This is the top half of a quadcopter's hollow body, 100,000 a year. Measured from the body's middle, it meets the lower half at z = 0, and its arms run along the diagonals to rotor axes 105 mm out. The lower half has posts with 1.9 mm screw holes in the floors of 3.8 mm sockets, 0.8 mm deep: four 66 mm out on the arms (floors at z 4) and two at x ±24.5 mm (z 6). At each rotor a motor carrier must be clamped at z −1.3, 6.8 mm either side of the axis. An 8 mm motor stands 12.6 mm inboard, top at z 11.1, leads inboard, and needs air. A 4.4 mm rotor sleeve passes through. A removable guard brings a 14 × 2.8 mm tongue, tip 3.3 mm from the axis, underside at z 0.05, with a 5 mm groove down to z 2.15 and a window 18.95 to 21.5 mm from the axis. Blades reach 64.5 mm from the axis and stay above z 16, and above z 20 beyond 50 mm. Each rotor lifts 0.52 N.

The shell is moulded in ABS with a 0.9 mm wall, since 0.52 N per rotor hardly loads a closed arm. Fourteen bosses with 1.35 mm pilots take 1.7 mm screws from below. The eight at the rotors reach down to z −1.3 and press on the carriers.

Each motor gets a hood with four slots in its shoulder. It is set 0.4 mm inboard of the motor to make room for the leads. A ring in its top, 0.3 mm above the can, keeps the motor from creeping up.

Ribs above the guard's tongue and along its edges leave 0.05 mm of play. A latch 4.4 mm wide and 0.9 mm thick runs out into the guard's groove and drops a 0.55 mm barb into the window. Lifting it 0.5 mm over 6.1 mm strains it by 1.5 × 0.9 × 0.5 / 6.1² = 1.8 %, which ABS takes for a moment. The core steps up under the latch, so the mould needs no slide. A 5.2 mm hole clears the sleeve.

The part in CadQuery (millimetres):

```python
"""Upper shell. The top of all four arms, with motor hoods and the slots and latches for the guards."""

import math
import cadquery as cq

ARM = 105                      # middle to rotor axis
ARMS = (225, 315, 45, 135)     # front right, front left, rear left, rear right
WALL, RIB, DRAFT = 0.9, 0.9, 0.6
WAIST = 27                     # reach at which neighbouring arms part
POD_R = 12.9
SKIN = [(0, 19, 19.6, 2.1, 16, 2.3),
        (WAIST, 19, 18.1, 2.05, 14.8, 2.3),
        (40, 14.2, 16.5, 2.1, 12.7, 2.3),
        (50, 12.3, 15, 2.1, 10.8, 2.3),
        (60, 10.7, 13.4, 2.2, 9.3, 2.3),
        (70, 9.3, 11.5, 2.3, 8.2, 2.4),
        (80, 8.1, 9.5, 2.4, 7.2, 2.4),
        (86, 7.9, 8.3, 2.6, 6.6, 2.5),
        (92, 8.9, 7.3, 3.2, 6.3, 2.8),
        (98, 11.3, 6.8, 4.4, 6, 3.3),
        (102, 12.6, 6.7, 4.9, 6, 3.5),
        (ARM, POD_R, 6.7, 5, 6, 3.5)]
SKIN_LEAN = 0.04               # draft at the seam
DISC_D, DISC_TOP, SHAFT_HOLE = 18.4, 7.3, 5.2
HOOD_X, HOOD_D, HOOD_TOP, HOOD_ROUND = -13, 11.3, 13.6, 1.8
DIMPLE_AT, DIMPLE_D, DIMPLE_DEPTH = 49, 2, 0.3      # a small round dimple on each arm's crest
VENT_ANGLE, VENT_SILL, VENT_REACH, HOOD_HOLE = 28, 8.8, 2.8, 2
CHEEK_ANGLE, CHEEK_W, CHEEK_R, CHEEK_TOP = 60, 1.6, 14, 3.6
PILOT = 1.35
BOSS = 3.6
PILOT_DEPTH = 7.2
ARM_SCREW_AT, ARM_POST_TOP = 66, 4
WAIST_SCREW_AT, WAIST_POST_TOP = 24.5, 6
POD_SCREW_Y = 6.8
MOTOR_L = 20
MOTOR_FACE = -8.9
MOTOR_STOP_D, MOTOR_FLOAT = 4, 0.3     # a ring in the hood keeps the motor from creeping up
PLATE_Z = -2.5
PLATE_T = 1.2
SPOKE_H = 2.8
ROOT_Z = 0.05
TONGUE_W = 14
TONGUE_TIP = 3.3
TONGUE_PLAY = 0.05
GROOVE = 0.7
SLOT_W, SLOT_TOP = TONGUE_W + 2 * TONGUE_PLAY, ROOT_Z + SPOKE_H + TONGUE_PLAY
LATCH_Z = SLOT_TOP - GROOVE
LATCH_W, LATCH_T, LATCH_TIP, LATCH_ROUND, BARB_AT, BARB, BARB_W = 4.4, 0.9, 20.8, 0.6, 19, 0.55, 2.8


def slope(degrees):
    return math.tan(math.radians(degrees))


def polar(r, degrees):
    return r * math.cos(math.radians(degrees)), r * math.sin(math.radians(degrees))


def blend(rows, x):
    """The row at x, on curves through the given rows that never overshoot them."""
    k = min(max(sum(r[0] <= x for r in rows) - 1, 0), len(rows) - 2)
    step = rows[k + 1][0] - rows[k][0]
    t, out = min(max((x - rows[k][0]) / step, 0), 1), []
    for i in range(1, len(rows[0])):
        rate = lambda j: (rows[j + 1][i] - rows[j][i]) / (rows[j + 1][0] - rows[j][0])
        mean = lambda p, q: 2 * p * q / (p + q) if p * q > 0 else 0
        p, q = mean(rate(max(k - 1, 0)), rate(k)), mean(rate(k), rate(min(k + 1, len(rows) - 2)))
        out.append((1 + 2 * t) * (1 - t) ** 2 * rows[k][i] + t * (1 - t) ** 2 * step * p + t * t * (3 - 2 * t) * rows[k + 1][i] + t * t * (t - 1) * step * q)
    return out


def post(d, root, tip, at=(0, 0), draft=DRAFT):
    """An upright boss or core pin: d across at its tip, wider toward its root by the draft."""
    h, plane = abs(tip - root), cq.Plane((*at, root), (0.6, 0.8, 0), (0, 0, tip - root))
    solid = cq.Solid.makeCone(d / 2 + h * slope(draft), d / 2, h) if draft else cq.Solid.makeCylinder(d / 2, h)
    return solid.moved(plane.location)


def hole(d, z0, z1, at=(0, 0)):
    return post(d, z0, z1, at, draft=0)


def pilot(d, mouth, floor, at=(0, 0)):
    """A cored hole for a tapping screw; it narrows a little toward its floor."""
    return post(d - abs(floor - mouth) * slope(DRAFT), mouth, floor, at)


def rib(x0, x1, y0, y1, root, tip, draft=0.5):
    """An upright rib or pad: that size at its tip, wider toward its root by the draft."""
    outline = lambda z, e: cq.Wire.makePolygon([cq.Vector(x0 - e, y0 - e, z), cq.Vector(x1 + e, y0 - e, z), cq.Vector(x1 + e, y1 + e, z), cq.Vector(x0 - e, y1 + e, z)], close=True)
    return cq.Solid.makeLoft([outline(root, abs(tip - root) * slope(draft)), outline(tip, 0)], True)


def block(x0, x1, y0, y1, z0, z1):
    return cq.Solid.makeBox(abs(x1 - x0), abs(y1 - y0), abs(z1 - z0), cq.Vector(min(x0, x1), min(y0, y1), min(z0, z1)))


def turn_z(angle):
    return cq.Location((0, 0, 0), (0, 0, 1), angle)


def pod(angle):
    return turn_z(angle) * cq.Location((ARM, 0, 0))


def on_arms(*features):
    return [f.moved(turn_z(a)) for a in ARMS for f in features]


def on_pods(*features):
    return [f.moved(pod(a)) for a in ARMS for f in features]


def skin_section(reach, side, inset):
    """The curve from the seam up to an arm's crest. Toward the middle the sections fan round until they lie between two arms."""
    rows = [(r[0], max(r[0], WAIST) * r[1], *(r[2:4] if side > 0 else r[4:6])) for r in SKIN]

    def level(p):
        spread, height, n = blend(rows, min((p.x ** 4 + p.y ** 4) ** 0.25, ARM))
        return ((abs(p.x * p.y) / spread / (1 - SKIN_LEAN * p.z / height)) ** n + (max(p.z, 0) / height) ** n) ** (1 / n) - 1

    def meet(way):
        near, far = 0, 1
        while level(foot + way * far) < 0:
            near, far = far, far * 1.2
        for _ in range(32):
            near, far = (near, (near + far) / 2) if level(foot + way * ((near + far) / 2)) > 0 else ((near + far) / 2, far)
        return foot + way * near

    def point(turn):
        p = meet(across * math.cos(turn) + up * math.sin(turn))
        normal = cq.Vector(*(level(p + e) - level(p - e) for e in (cq.Vector(0.02, 0, 0), cq.Vector(0, 0.02, 0), cq.Vector(0, 0, 0.02)))).normalized()
        p = p - normal * inset
        return cq.Vector(ARM if reach == ARM else p.x, p.y, side * (p.z if turn else foot.z))

    foot = cq.Vector(reach, 0, -0.6 if inset else 0)
    across = meet(cq.Vector(*polar(1, 90 - 45 * math.cos(min(reach / 70, 1) * math.pi / 2) ** 2), 0)) - foot
    up, step = meet(cq.Vector(0, 0, 1)) - foot, math.pi / 24
    points = [point(k * step) for k in range(13)]
    ends = [(point(0.02 * step) - point(0.01 * step)) * 100, (point(12.01 * step) - point(11.99 * step)) * 50]
    return cq.Edge.makeSpline(points, tangents=ends, parameters=list(range(13)), scale=False)


def skin(side, inset=0):
    """The body above (1) or below (-1) the seam: one lofted flank, mirrored and turned to the four arms, each closed by a round pod. With inset: the room inside."""
    sections = [skin_section(ARM * k / 24, side, inset) for k in range(25)]
    z = sections[0].startPoint().z
    loft = cq.Solid.makeLoft([cq.Wire.assembleEdges([s]) for s in sections])
    flank = cq.Workplane(obj=loft).faces("%BSPLINE").val()

    seam, crest, middle = sections[-1].startPoint(), sections[-1].endPoint(), cq.Vector(ARM, 0, z)
    profile = cq.Wire.assembleEdges([sections[-1], cq.Edge.makeLine(crest, middle), cq.Edge.makeLine(middle, seam)])
    half_pod = cq.Solid.revolve(cq.Face.makeFromWires(profile), 180, cq.Vector(ARM, 0, 0), cq.Vector(ARM, 0, -1))
    end = cq.Workplane(obj=half_pod).faces("%REVOLUTION").val()

    faces = on_arms(flank, flank.mirror("XZ"), end)
    rim = [e for f in faces for e in f.Edges() if e.Length() > 1 and all(abs(e.positionAt(t).z - z) < 1e-3 for t in (0, 0.5, 1))]
    floor = cq.Face.makeFromWires(cq.Wire.assembleEdges(rim))
    return cq.Solid.makeSolid(cq.Shell.makeShell([*faces, floor]))


def hood(inset):
    body = post(HOOD_D - 2 * inset, 3.5 - inset, HOOD_TOP - inset, (HOOD_X, 0), 1)
    return cq.Workplane(obj=body).edges(">Z").fillet(HOOD_ROUND - inset).val()


def hood_vents():
    def outline(z):
        e = (z - VENT_SILL) * slope(1)
        return cq.Wire.makePolygon([cq.Vector(r - e, s * (r * slope(VENT_ANGLE / 2) + e), z) for r, s in ((VENT_REACH, -1), (HOOD_D / 2 + 1, -1), (HOOD_D / 2 + 1, 1), (VENT_REACH, 1))], close=True)

    vent = cq.Solid.makeLoft([outline(VENT_SILL), outline(HOOD_TOP + 1)], True)
    return [vent.moved(cq.Location((HOOD_X, 0, 0)) * turn_z(a)) for a in ARMS]


def upper_form(inset):
    form = skin(1, inset)
    form = form.fuse(*on_pods(post(DISC_D - 2 * inset, 3 - inset, DISC_TOP - inset, draft=3))).clean()
    return form.fuse(*on_pods(hood(inset))).clean()


SHELL_SCREWS = [(polar(ARM_SCREW_AT, a), ARM_POST_TOP) for a in ARMS] + [((x, 0), WAIST_POST_TOP) for x in (-WAIST_SCREW_AT, WAIST_SCREW_AT)]
POD_SCREWS = [(pod(a) * cq.Location((0, y, 0))).toTuple()[0][:2] for a in ARMS for y in (-POD_SCREW_Y, POD_SCREW_Y)]


def guard_latch():
    """It hangs from a tab in the slot's mouth, which stops a guard that is upside down. Its square barb is lifted by a nail."""
    top = LATCH_Z + LATCH_T
    tab = (
        cq.Workplane("XY", origin=(POD_R - 1, 0, LATCH_Z))
        .box(LATCH_TIP - POD_R + 1, LATCH_W, LATCH_T, centered=(False, True, False))
        .edges("|Z and >X").fillet(2)
    )
    root = (
        cq.Workplane("XZ")
        .polyline([(POD_R - 1, top), (POD_R + LATCH_ROUND - 0.3, top), (POD_R - 0.7, top + LATCH_ROUND), (POD_R - 1, top + LATCH_ROUND)])
        .close().extrude(LATCH_W / 2, both=True)
    )
    barb = (
        cq.Workplane("XZ")
        .polyline([(BARB_AT, LATCH_Z), (BARB_AT + 0.02, LATCH_Z - BARB), (BARB_AT + 0.35, LATCH_Z - BARB), (BARB_AT + 1.35, LATCH_Z)])
        .close().extrude(BARB_W / 2, both=True)
    )
    return tab.union(root).union(barb).val()


def guard_slot(end):
    return block(TONGUE_TIP - 0.3, end, -SLOT_W / 2, SLOT_W / 2, -1, SLOT_TOP)


DIMPLE_FLOOR = blend(SKIN, DIMPLE_AT)[1] - DIMPLE_DEPTH


def dimples():
    return on_arms(hole(DIMPLE_D, DIMPLE_FLOOR, DIMPLE_FLOOR + 2, (DIMPLE_AT, 0)))


room = upper_form(WALL)
room = room.cut(*on_arms(post(DIMPLE_D + 0.8, DIMPLE_FLOOR + 1, DIMPLE_FLOOR - WALL - 0.1, (DIMPLE_AT, 0), 30))).clean()      # keeps the wall whole under a dimple
room = room.cut(*[post(BOSS, 21, top, at) for at, top in SHELL_SCREWS]).clean()
room = room.cut(*[post(BOSS, 8, PLATE_Z + PLATE_T, at) for at in POD_SCREWS]).clean()
room = room.cut(*on_pods(*[rib(TONGUE_TIP + 0.5, POD_R, y - RIB / 2, y + RIB / 2, 8, SLOT_TOP) for y in (-4, 4)])).clean()      # ribs over the guard's tongue
room = room.cut(*on_pods(*[rib(0, POD_R, *sorted((s * (SLOT_W / 2 - 0.05), s * (SLOT_W / 2 + RIB))), 8, -1) for s in (-1, 1)])).clean()      # and along both its edges, from the screw bosses to the wall
room = room.cut(*on_pods(post(MOTOR_STOP_D, HOOD_TOP, MOTOR_FACE + MOTOR_L + MOTOR_FLOAT, (HOOD_X, 0)))).clean()

shell = upper_form(0)
shell = shell.fuse(*on_pods(*[rib(POD_R - 2, CHEEK_R, -CHEEK_W / 2, CHEEK_W / 2, 0, CHEEK_TOP).moved(turn_z(a)) for a in (-CHEEK_ANGLE, CHEEK_ANGLE)])).clean()
shell = shell.cut(*room.Solids()).clean()
shell = shell.fuse(*[hole(BOSS - 0.2, 0, PLATE_Z + PLATE_T, at) for at in POD_SCREWS]).clean()
shell = shell.cut(*on_pods(guard_slot(POD_R + 1)), *dimples()).clean()
shell = shell.fuse(*on_pods(guard_latch())).clean()
shell = shell.cut(*on_pods(*hood_vents(), hole(HOOD_HOLE, HOOD_TOP - 3, HOOD_TOP + 1, (HOOD_X, 0)), hole(SHAFT_HOLE, DISC_TOP - 2, DISC_TOP + 1))).clean()
shell = shell.cut(*[pilot(PILOT, top, top + PILOT_DEPTH, at) for at, top in SHELL_SCREWS + [(at, PLATE_Z + PLATE_T) for at in POD_SCREWS]]).clean()

result = cq.Workplane(obj=shell)
```
